Each of the two pump ports on a rotary vacuum feedthrough ends in a separate knife-edge insert, and needs a piece that joins this insert to the customer's 34 mm CF16 flange, which has six clearance holes for M4 on a 27 mm circle and a copper gasket that needs a 21.4 mm recess. Measured back from the sealing face, the 304L insert is 21.44 mm across from 1.2 to 5.5 mm, then comes a 19 mm neck to 7.5 mm and a 15 mm tube; on one port an open worm crosses the tube 12 mm back, its underside 18 mm above the tube's axis. The piece passes the whole pull of the flange's screws to the insert's back, stays on through 150 °C bakes and must let test helium reach the gasket; 120 are needed a year.

The screws' pull has to reach the insert's back, so the ring's bore steps from 21.4 to 19.4 mm at 5.5 mm behind its face, and the 2 mm of steel left there bears on the insert. The smaller hole clears the neck by 0.2 mm all round, so only the larger one locates. That one is 0.04 mm tighter than the insert and is pressed on; its first 1.2 mm also forms the wall of the gasket's recess.

The six M4 holes are tapped right through, because nuts would lie under the worm. At 34 mm across, the ring matches the flange and stays more than 18 - 17 = 1 mm below the worm. Two grooves, 2 mm wide and 0.5 mm deep, run from the recess to the rim midway between screws and lead helium to the gasket.

It is turned from 304L, then drilled, tapped and grooved. The insert is of the same steel, so the press fit survives the bake.

CAD program (build123d, mm):

```python
"""Port ring. Its bore is the wall of the CF16 recess; it is tapped, so that no nuts lie under the worm."""

from build123d import *

EDGE = 0.5
END_PLAY = 0.2
CF16_WALL, CF16_KNIFE, CF16_CIRCLE, CF16_BOLTS, CF16_D, CF16_T = 21.4, 18.3, 27, 6, 34, 7.5
LEAK_W = 2
LEAK_DEEP = 0.5
INSERT_H = 5.5
INSERT_BACK = 19
PORT_BOLTS = PolarLocations(CF16_CIRCLE / 2, CF16_BOLTS).locations
PORT_LEAKS = (CF16_KNIFE / 2, CF16_D / 2 + LEAK_W, 90)
UP = (Align.CENTER, Align.CENTER, Align.MIN)
FLIP = Rot(X=180)


def leak_grooves(inner, outer, angle):
    with BuildSketch() as grooves, PolarLocations((inner + outer) / 2, 2, angle):
        SlotOverall(outer - inner, LEAK_W)
    return grooves.sketch


with BuildPart() as flange:
    Cylinder(CF16_D / 2, CF16_T, align=UP)
    chamfer(flange.edges().filter_by(GeomType.CIRCLE), EDGE)
    with Locations(FLIP):
        CounterBoreHole(INSERT_BACK / 2 + END_PLAY, CF16_WALL / 2, INSERT_H)
    with Locations(*PORT_BOLTS):
        Hole(4 / 2)
    extrude(leak_grooves(*PORT_LEAKS), LEAK_DEEP, mode=Mode.SUBTRACT)

result = flange.part
```
